The cap closes a pet robot's head and gives it cat ears. It must come off by hand. In mm from the middle of the head's face: x sideways, y rearward, z up.

- The head is 86 wide, 38 high and 58 deep with round ends, and open on top behind a 5.8 thick face. Its rear wall ends at z 5.2, its side walls at z 8.4.
- Magnets, 8 × 3, lie in the head at (±26.5, 19), their tops at z 13.
- A touch sensor, 11 × 15, is centred on y 13.5 with its top at z 20.1. It must feel a finger through the cap, and the user should find the spot.
- Two display boards stand loose in slots in the face, at x ±16.5, their top edges at z 14.4. They mustn't rise.
- Someone may lift the robot by the ears, with 20 N.
- No wires to this part.
- Make 5 a year.

Magnets let the cap off without a tool and still have to hold 20 N. Two 10 × 5 mm ones, glued into 14 mm bosses, meet the head's pair face to face. One ear loads mostly one pair, which I put at about 25 N, so 5 N are to spare. With 8 × 3 mm magnets I estimate 24 N in all, enough for a lift by both ears, but one pair is good for only about 12 N: at 20 N on one ear the cap would come off, 8 N short. The head has to match, so I ask its designer for 10 × 5 mm magnets in 14 mm bosses too, in place of the 8 × 3 mm ones, their tops still at z 13. Tipped up at one side, the cap still comes off by hand, with about 21 N.

The cap is a 92 mm wide PLA hood that laps the head's sides and replaces the upper part of its rear wall. Two tabs and two side lips hang over the face's rim and locate it, and a small pad rests on the face between the displays. Two fingers end 0.4 mm above the display boards and keep them in their slots.

The roof is 3.2 mm thick. A round recess, 17 mm across and 1 mm deep, marks the place to stroke and thins the plastic over most of the sensor to 2.2 mm. The ears are 8 mm thick, solid apart from a shallow hollow in front. It prints ears up, so the supports touch only the inside.

CAD program (OpenSCAD, mm):

```openscad
// Cap. About the head's origin.

$fn = 96;
eps = 0.01;

PLAY = 0.2;  // basic clearance
HEAD_W = 86;
HEAD_H = 38;
HEAD_D = 58;
EYE_X = 16.5;
FACE_SKIN = 1.2;
FACE_T = 5.8;
CAP_W = 92;
CAP_R = 22.6;
CAP_RISE = 1;
CAP_T = 3.2;
CAP_EDGE_Z = 5.4;
CAP_FRONT = -1.6;
CAP_TOP = CAP_RISE + CAP_R;
CAP_BACK_T = 3.2;
CAP_REST = [4.4, 2.6];
CAP_TAB_X = 20.5;
CAP_TAB_W = 9;
CAP_TAB_Z = 17.5;
CAP_LIP = 1.2;
CAP_LIP_H = 10;
CAP_CHAMFER = 2.8;  // around the back
CAP_FILLET = 2.2;  // around the front
EAR = [[6, 23], [32, 21.5], [29.4, 24.4], [28.2, 33.4], [27.4, 33.4], [13, 25]];
EAR_Y = 10.5;
EAR_T = 8;
EAR_HOLLOW = [[16, 24.4], [27.6, 24.4], [26.8, 30.8]];
EAR_HOLLOW_DEPTH = 1.2;
TOUCH_Y = 10.5;
TOUCH_D = 17;
TOUCH_DEPTH = 1;
PILLAR_X = 26.5;
PILLAR_Y = 19;
PILLAR_D = 14;
PILLAR_TOP = 13;
// one pair holds about 25 N, more than a 20 N lift by one ear, once the head has the same in place of its 8 x 3
MAGNET_D = 10;
MAGNET_H = 5;
DISPLAY_BOARD = [27.3, 27.8];
DISPLAY_Z = 0.5;

roof = CAP_TOP - CAP_T;

function about(middle, size) = [middle - size / 2, middle + size / 2];

// A box between two values on each axis.
module block(xs, ys, zs) {
    translate([xs[0], ys[0], zs[0]])
        cube([xs[1] - xs[0], ys[1] - ys[0], zs[1] - zs[0]]);
}

// Stands a drawing up in (x, z) at this y; its height runs forward.
module across(y) {
    translate([0, y, 0]) rotate([90, 0, 0]) children();
}

module both_sides() {
    children();
    mirror([1, 0, 0]) children();
}

module slot(w, h) {
    hull()
        for (s = [1, -1])
            translate([s * (w - h) / 2, 0]) circle(d = h);
}

// One round end of the cap, chamfered at the back and filleted at the front.
module cap_end(length) {
    rotate_extrude()
        polygon(concat(
            [[0, 0], [CAP_R - CAP_CHAMFER, 0], [CAP_R, CAP_CHAMFER]],
            [for (i = [0 : 24])
                let (a = i * 90 / 24)
                [CAP_R - CAP_FILLET + CAP_FILLET * cos(a),
                 length - CAP_FILLET + CAP_FILLET * sin(a)]],
            [[0, length]]
        ));
}

module shell() {
    difference() {
        across(HEAD_D)
            hull()
                for (s = [1, -1])
                    translate([s * (CAP_W / 2 - CAP_R), CAP_RISE, 0])
                        cap_end(HEAD_D - CAP_FRONT);
        block(about(0, 2 * CAP_W), [2 * CAP_FRONT, HEAD_D + eps], [-HEAD_H, CAP_EDGE_Z]);
        across(HEAD_D - CAP_BACK_T)
            linear_extrude(2 * HEAD_D)
                translate([0, roof - HEAD_H / 2]) slot(HEAD_W + PLAY, HEAD_H);
    }
}

module side_lips() {
    across(-PLAY)
        linear_extrude(-PLAY - CAP_FRONT)
            intersection() {
                translate([0, roof - HEAD_H / 2])
                    difference() {
                        slot(HEAD_W + 1, HEAD_H + 1);
                        slot(HEAD_W - 2 * CAP_LIP, HEAD_H - 2 * CAP_LIP);
                    }
                translate([-CAP_W / 2, CAP_EDGE_Z]) square([CAP_W, CAP_LIP_H]);
            }
}

difference() {
    union() {
        shell();

        // two tabs and two side lips hang over the face's rim
        both_sides()
            block(about(CAP_TAB_X, CAP_TAB_W), [CAP_FRONT, -PLAY], [CAP_TAB_Z, roof + 0.7]);
        side_lips();

        both_sides()
            across(EAR_Y + EAR_T) linear_extrude(EAR_T) polygon(EAR);

        // rests on the face, between the displays
        block(about(0, CAP_REST[0]), [1, 1 + CAP_REST[1]], [HEAD_H / 2, roof + 1]);

        // bosses for the magnets, and fingers that keep the displays down
        both_sides() {
            translate([PILLAR_X, PILLAR_Y, PILLAR_TOP])
                cylinder(d = PILLAR_D, h = roof + 0.5 - PILLAR_TOP);
            block(about(EYE_X, 16), [FACE_SKIN + 0.6, FACE_T],
                  [DISPLAY_Z + DISPLAY_BOARD[1] / 2 + 2 * PLAY, roof + 1]);
        }
    }

    // ears, hollowed in front, and the place to stroke between them
    both_sides()
        across(EAR_Y + EAR_HOLLOW_DEPTH)
            linear_extrude(EAR_HOLLOW_DEPTH + eps) polygon(EAR_HOLLOW);
    translate([0, TOUCH_Y, CAP_TOP - TOUCH_DEPTH]) cylinder(d = TOUCH_D, h = 2);

    // magnets
    both_sides()
        translate([PILLAR_X, PILLAR_Y, PILLAR_TOP - eps])
            cylinder(d = MAGNET_D + PLAY, h = MAGNET_H + eps);
}
```
